Job: carry one end of the mouth's hinge on an animatronic head. There is one at each side, 40 a year in all.

Take the hinge axis as datum. A 2.0 mm steel shaft turns through the part by up to 36° each way. Behind the axis lies a steel cross strip, 5.5 mm wide and 1.5 mm thick; its front edge is 3.55 mm back and its mid-thickness 0.25 mm above the axis. The strip has a notch in that edge, 1.6 mm wide and 1.5 mm deep, to receive this part, which is soldered there. A rotating hub ends 0.95 mm inboard of the notch's middle.

If the mouth jams, the drive rods can push or pull the shaft fore and aft with 25 N. The two hinge points must end up in line.

The notch and the hub settle the thickness: 1.5 mm mild steel sheet fills the one and clears the other by 0.2 mm.

In side view it is a 6 mm high bar with a round nose about the axis, reaching back to the strip's rear edge. A slot 1.7 mm high, open at the back, makes it a fork that slides over the strip. The slot starts 1.5 mm behind the strip's front edge, so lug and notch interlock and the part stands square while it is soldered.

At 25 N the shaft bears on 2 x 1.5 mm, 8 MPa, which is low for a slow, part-turn movement.

The outline is laser-cut, but not the bore. Both lugs are drilled, then reamed to 2.05 mm, in one line after soldering; bores made earlier would go out of line with the heat. The bore stays free of lacquer.

The model, in build123d:

```python
"""Hinge lug. About the jaw's axis; its fork slips into a notch of the front cross strip."""

from build123d import *

THICK = 1.5
RAIL_Z = 60
STRIP_W, STRIP_YS = 5.5, (-28.2, 0.6)
LUG_NOTCH = 1.5  # lugs and strip are halved into each other
HINGE_Y = -34.5
HINGE_Z = 60.5
SLEEVE_D = 6
SLEEVE_BORE = 2.05

strip = STRIP_YS[0] - HINGE_Y
with BuildPart() as lug:
    with BuildSketch(Plane.YZ):
        Circle(SLEEVE_D / 2)
        Rectangle(strip + STRIP_W / 2, SLEEVE_D, align=(Align.MIN, Align.CENTER))
        with Locations((strip + LUG_NOTCH, RAIL_Z + THICK / 2 - HINGE_Z)):
            Rectangle(STRIP_W, THICK + 0.2, mode=Mode.SUBTRACT)
        Circle(SLEEVE_BORE / 2, mode=Mode.SUBTRACT)
    extrude(amount=THICK / 2, both=True)

result = lug.part
```
